Between a steel cam and the retaining ring that holds it on a 22 mm hub there is a 1.1 mm gap, and this part fills it so that the two never rub. The cam's front face has a 22.4 mm bore with a 0.3 mm chamfer, and the cam slides up to 0.2 mm sideways against the hub once a turn, at 2,000 rpm. The retaining ring's lugs reach 14.7 mm from the hub's axis. A bearing ring that must not be touched starts at 17.3 mm. Thrust is put at 150 N at most, in grease, and the yearly number is 6,000.

The cam slides to and fro on this face under a light load, so I want a metal that runs well against steel. Phosphor bronze strip does, and a plain ring can be stamped from it, hole and outline in one stroke. Tumbling then takes off the burr that would scrape the cam.

The washer is 1 mm thick, which leaves 0.1 mm of the gap as play. Its 22.2 mm bore centres it on the hub with 0.1 mm all round. At 30 mm across it covers the retaining ring's lugs, so their corners cannot reach the cam, and it stays 2 mm clear of the bearing ring even when it shifts. On the face outside the cam's chamfer, 150 N makes 150 / (π x (15² - 11.5²)) = 0.5 MPa.

The part in build123d (millimetres):

```python
"""Thrust washer."""

from build123d import *

WASHER_D = 30
WASHER_BORE, WASHER_T = 22.2, 1

with BuildPart() as washer:
    with BuildSketch():
        Circle(WASHER_D / 2)
        Circle(WASHER_BORE / 2, mode=Mode.SUBTRACT)
    extrude(amount=WASHER_T)

result = washer.part
```
